This is the lower half of the arm that carries a toy rabbit's guitar. Datum: the shoulder axis, on the seam; x outward from the body's centre, y negative forward.

At the shoulder it turns in an 11.25 mm hole in a wall from x 28.3 to 29.9. Inside, a 2.5 mm lever from x 23.9 grips a 15 mm seat with sprung noses, the lower one 40° below the seam, forward. A fixed stub enters it, 8.7 then 5.7 mm thick, stepped at x 26, with two 0.8 mm wires in its 2.4 mm wide slot. The arm swings 8° each way about 6° below level; forced, it must stop 2° later in the wall's 8 mm high notch.

At the front, (48.8, −33.5), it holds the hand's six-sided tenon, 15 across corners and 11 long, with a 15.6 mm flange behind the front wall, 1.6 to 3.3 mm from the front. A guitar pull puts 4.6 N m there. The upper half's 4.6 mm screw post ends at (48.5, −17.5), 1.5 below the seam. Yearly need: 200,000.

The difficult end is the wrist. If only the front wall held the tenon, 4.6 N m would lever it out. Two 1.2 mm bulkheads, 6.5 and 10 mm behind the front, give a 9.2 mm span from the wall's middle: 4,600 N mm / 9.2 mm = 500 N, which the glue along the hexagon shares.

The shoulder is half of a hollow 11 mm trunnion. An 18 mm flange behind the wall keeps the arm in, and the 15 mm seat has a 0.45 mm deep vee groove for the lever's nose. Tapered wings meet the notch 2° beyond the swing. The bore steps from 9 to 6 mm to pass stub and wires.

All of this splits on the shoulder axis, so a two-plate tool moulds it in ABS with 1.6 mm walls. A 7.5 mm tube sinks the screw's head from below.

CAD program (CadQuery, mm):

```python
"""Left sleeve bottom."""

import math
from itertools import accumulate
import cadquery as cq

WALL, RIB, PLAY = 1.6, 1.2, 0.1
DEEP_DRAFT, CROWNING = 0.6, 2
CLEAR_D, BOSS_D, WELL_D, WELL_BORE, SEAT, SPIGOT = 2.5, 4.6, 7.5, 4.9, 1.6, 1
LEAD_IN = 0.3
END_PLAY = 0.4
THROW = 3
SHOULDER_Z, SHOULDER_X, SHOULDER_R = 100, 30.2, 11.3
# each row: left, right, depth below the parting plane
SLEEVE_ROWS = (
    ((SHOULDER_X, SHOULDER_R), (SHOULDER_X, -SHOULDER_R), SHOULDER_R),
    ((41, 10), (35.6, -11.1), 10.5),
    ((52, 5), (38.3, -12.8), 12.2),
    ((57.3, -6), (39.1, -16), 15.6),
    ((58.6, -21), (39, -23), 15.3),
    ((58.8, -33.5), (38.8, -33.5), 11.5),
)
SLEEVE_SCREW, SLEEVE_MEET = (48.5, -17.5), -1.5  # close behind the wrist
TRUNNION_D = 11
TRUNNION_BORE = 6
TRUNNION_FLANGE_D = 18
SADDLE_X = 29.1
JOURNAL_D = 15
JOURNAL_BORE = 9
LEVER_X = 23.9
LEVER_THICK = 2.5
DETENT_DEPTH = 0.45
DETENT_RAMP = 30
LEVER_ANGLE, PEG_REACH = 40, 19.5  # the lever as drawn: its angle from straight down, and from the shoulder to the peg that swings it
LEVER_TURN = LEVER_ANGLE - 90
PEG_Y = PEG_REACH * math.sin(math.radians(LEVER_ANGLE)) + THROW
PEG_Z = SHOULDER_Z - PEG_REACH * math.cos(math.radians(LEVER_ANGLE))
LEVER_ARM = math.hypot(PEG_Y, SHOULDER_Z - PEG_Z)
ARM_SWING = math.degrees(math.asin(THROW / LEVER_ARM))
ARM_MIDDLE = math.degrees(math.atan2(PEG_Y, SHOULDER_Z - PEG_Z)) - LEVER_ANGLE
WING_R, WING_NOTCH, WING_SPARE = 11, 8, 2  # the shoulder's stops, and the degrees by which they lie beyond the swing
WRIST_KEY_R = 7.5
WRIST_LENGTH = 11
GLUE_GAP = 0.05
WRIST = tuple((a + b) / 2 for a, b in zip(*SLEEVE_ROWS[-1][:2]))


def lean(length, angle):
    return abs(length) * math.tan(math.radians(angle))


def disc(x0, x1, d):
    """A flange for a mould that parts along its axis: both faces are slightly crowned."""
    r = d / 2
    crown = lean(r, CROWNING)
    return (
        cq.Workplane("XY")
        .polyline([(x0, 0), (x0 + crown, r), (x1 - crown, r), (x1, 0)])
        .close()
        .revolve(360, (0, 0, 0), (1, 0, 0))
    )


def arch_wire(left, right, top):
    """A drafted arch from left over top to right, closed along the parting plane."""
    middle, half = (left + right) * 0.5, (left - right) * 0.5
    rise = top - middle
    slope = min(lean(rise.Length, 1.5) / half.Length, 0.2)
    unit = [(math.cos(k * math.pi / 12), math.sin(k * math.pi / 12)) for k in range(13)]
    points = [middle + half * (a * (1 - slope * b)) + rise * b for a, b in unit]
    ways = [(rise * way - half * slope) * unit[1][1] for way in (1, -1)]
    spline = cq.Edge.makeSpline(points, tangents=ways, parameters=list(range(13)), scale=False)
    return cq.Wire.assembleEdges([spline, cq.Edge.makeLine(right, left)])


def sleeve(wall=0.0):
    """The sculpted body below its parting plane, wall inside its surface; an inner one reaches just past that plane."""
    normal = cq.Vector(0, 0, 1)
    left, right = ([cq.Vector(*row[k]) for row in SLEEVE_ROWS] for k in (0, 1))
    top = [(a + b) * 0.5 - normal * row[2] for a, b, row in zip(left, right, SLEEVE_ROWS)]
    rails = [left, right, top]
    run = [0.0, *accumulate(sum((rail[k + 1] - rail[k]).Length for rail in rails) / 3 for k in range(len(left) - 1))]
    curves = [cq.Edge.makeSpline(rail, parameters=run) for rail in rails]
    count, sections = 10, []
    for k in range(count + 1):
        s = run[-1] * k / count
        points = [c.positionAt(s, mode="parameter") for c in curves]
        ways = [c.tangentAt(s, mode="parameter") for c in curves]
        across = (points[0] - points[1]).normalized()
        inward = [ways[0].cross(normal), normal.cross(ways[1]), ways[2].cross(across).normalized()]
        moved = [p + n * wall for p, n in zip(points, inward)]
        if k in (0, count):
            along, inset = across.cross(normal), -wall if k else wall
            moved = [m + w * ((inset - (m - p).dot(along)) / w.dot(along)) for p, m, w in zip(points, moved, ways)]
            moved[2] = moved[2] + ways[2] * (lean(moved[2].z, DEEP_DRAFT) / ways[2].dot(along) * (-1 if k else 1))
        if wall > 0:
            moved[:2] = [m + normal * 0.3 for m in moved[:2]]
        sections.append(arch_wire(*moved))
    return cq.Workplane(obj=cq.Solid.makeLoft(sections))


def wings():
    """Two tapered wings behind the shoulder. A forced arm slips in its lever until they meet the sides of the wall's notch; the lever's next swing pushes it against them, back into its detent."""
    angle = math.radians(ARM_SWING + WING_SPARE)
    root = WING_NOTCH / 2 / math.cos(angle) - PLAY
    tip = root / math.tan(angle)
    return (
        cq.Workplane("YZ")
        .polyline([(tip, 0), (0, root), (-tip, 0), (0, -root)])
        .close()
        .extrude(SHOULDER_X + 1)
        .intersect(disc(LEVER_X + LEVER_THICK + END_PLAY, SHOULDER_X + 1, 2 * WING_R))
        .rotate((0, 0, 0), (1, 0, 0), -ARM_MIDDLE)
    )


def detent_notches():
    """Two vee grooves along the journal, square to the lever."""
    root, half = JOURNAL_D / 2 - DETENT_DEPTH, 1 / math.tan(math.radians(DETENT_RAMP))
    return (
        cq.Workplane("YZ", origin=(LEVER_X - 1, 0, 0))
        .polyline([(root, 0), (root + 1, -half), (root + 1, half)])
        .close()
        .polyline([(-root, 0), (-root - 1, half), (-root - 1, -half)])
        .close()
        .extrude(LEVER_THICK + 2)
        .rotate((0, 0, 0), (1, 0, 0), LEVER_TURN + 90)
    )


def screw_round(points):
    """A round about the screw's axis, from its (radius, height) profile."""
    return (
        cq.Workplane("XZ", origin=(*SLEEVE_SCREW, 0))
        .polyline(points)
        .close()
        .revolve(360, (0, 0, 0), (0, 1, 0))
    )


flange_in, flange_out = LEVER_X + LEVER_THICK - PLAY, SADDLE_X - WALL / 2
trunnion = (
    disc(LEVER_X - PLAY, flange_in + 1, JOURNAL_D)
    .edges("%CIRCLE")
    .edges("<X")
    .chamfer(0.2)
    .cut(detent_notches())
    .union(disc(flange_in, flange_out, TRUNNION_FLANGE_D))
    .union(
        cq.Workplane("YZ", origin=(flange_out - 1, 0, 0))
        .circle(TRUNNION_D / 2)
        .extrude(SHOULDER_X + 2 - flange_out)
    )
    .union(wings())
)
below = cq.Workplane("XY").box(100, 100, 50).translate((0, 0, -25))

half = sleeve().cut(sleeve(WALL)).union(trunnion.intersect(below))

# two bulkheads steady the long wrist that carries the guitar
middle_skin = sleeve(WALL / 2)
grow = 2 * lean(20, DEEP_DRAFT)
for back in (1, 4.5):
    bulkhead = (
        cq.Workplane("XY", origin=(WRIST[0], WRIST[1] + WRIST_LENGTH - back, 0))
        .rect(30, RIB)
        .workplane(offset=-20)
        .rect(30 + grow, RIB + grow)
        .loft(ruled=True)
    )
    half = half.union(bulkhead.intersect(middle_skin))

# The way for the fixed stub and the wires through the trunnion, and the six-sided hole that takes the wrist.
mouth = LEVER_X - PLAY
bore = (
    cq.Workplane("XY")
    .polyline([
        (mouth - LEAD_IN, 0),
        (mouth - LEAD_IN, JOURNAL_BORE / 2 + 2 * LEAD_IN),
        (mouth + LEAD_IN, JOURNAL_BORE / 2),
        (LEVER_X + LEVER_THICK, JOURNAL_BORE / 2),
        (LEVER_X + LEVER_THICK, TRUNNION_BORE / 2),
        (SHOULDER_X + 3, TRUNNION_BORE / 2),
        (SHOULDER_X + 3, 0),
    ])
    .close()
    .revolve(360, (0, 0, 0), (1, 0, 0))
)
key = (
    cq.Workplane("XZ", origin=(WRIST[0], WRIST[1] + WRIST_LENGTH + 0.3, 0))
    .polygon(6, 2 * (WRIST_KEY_R + GLUE_GAP))
    .extrude(WRIST_LENGTH + 2.3)
)
half = half.cut(bore).cut(key)

# The tube that sinks a screw's head; its end takes the tip of the boss.
well_top, well_end = SLEEVE_MEET + SPIGOT, SLEEVE_MEET - 60
well = screw_round([
    (0, well_top),
    (WELL_D / 2, well_top),
    (WELL_D / 2 + lean(well_top - well_end, DEEP_DRAFT), well_end),
    (0, well_end),
])
seat, spigot_r = SLEEVE_MEET - SEAT, (BOSS_D + PLAY) / 2
well_bores = screw_round([
    (0, SLEEVE_MEET + SPIGOT + 1),
    (spigot_r + lean(SPIGOT + 1, 8), SLEEVE_MEET + SPIGOT + 1),
    (spigot_r, SLEEVE_MEET),
    (CLEAR_D / 2, SLEEVE_MEET),
    (CLEAR_D / 2, seat),
    (WELL_BORE / 2, seat),
    (WELL_BORE / 2 + lean(seat - (well_end - 2), DEEP_DRAFT), well_end - 2),
    (0, well_end - 2),
])
half = half.union(well.intersect(middle_skin)).cut(well_bores)

result = half
```
